A mower's loose outer body shifts when it hits something. This part ends that shift softly. Three are used per machine, 120,000 a year.

1. It sits on an upright round horn on the chassis: Ø15 at the foot, Ø14.35 at the top, 30 mm high, rising from a flat face (the datum). On two of the three horns, a 0.7 mm radius runs round the root.
2. Two level ribs on the body, 2 mm thick, strike it from the side, 6 and 18 mm above that face. When the body is lifted, they stand 8 mm higher and must still meet it.
3. The ribs stand 20.5 mm from the horn's axis where the body needs 8 mm of free travel, 17.5 mm where it needs 5, and 15.5 mm where it needs 3.
4. One of them may take the whole blow: 12.4 kg at 0.42 m/s, or 1.1 J.
5. Rain, sun and frost; it must stay on without attention.

All three gaps lead to the same radius: 20.5 − 8, 17.5 − 5 and 15.5 − 3 are each 12.5 mm. A plain sleeve of Ø25 therefore serves every place and direction.

EPDM stands weather and frost and springs back after a blow. The wall is a little over 5 mm. The bore tapers with the horn and is about 0.5 mm smaller all the way up, so the sleeve is stretched on and holds by its own grip, with no screw or glue. A small flare at the foot starts it over the horn and leaves room for the radius at the horn's root.

It is 30 mm high. With the body lifted, the upper rib's top edge stands at 27 mm, still below the 1.5 mm rounding at the top. The sleeve is pressed in a shut mould that parts at its foot, and the taper lets the core out.

The part in CadQuery (millimetres):

```python
"""Buffer. Its axis is z; its foot, which stands on the flat face round the horn, lies at z = FLOOR_Z, not at 0."""

import math
import cadquery as cq

PIN_DRAFT = 0.6
FLOOR_Z = 85
HORN_D = 15
BUFFER = (25, 30, 0.5)  # diameter, height, stretch


def slope(height, angle):
    return abs(height) * math.tan(math.radians(angle))


def make_buffer():
    diameter, height, stretch = BUFFER
    bore, top = (HORN_D - stretch) / 2, FLOOR_Z + height
    return (
        cq.Workplane("XZ")
        .moveTo(bore + 0.6, FLOOR_Z)
        .lineTo(diameter / 2 - 0.8, FLOOR_Z)
        .tangentArcPoint((0.8, 0.8))
        .lineTo(diameter / 2, top - 1.5)
        .tangentArcPoint((-1.5, 1.5))
        .lineTo(bore - slope(height, PIN_DRAFT), top)
        .lineTo(bore, FLOOR_Z + 0.6)
        .close()
        .revolve(360, (0, 0, 0), (0, 1, 0))
    )


result = make_buffer()
```
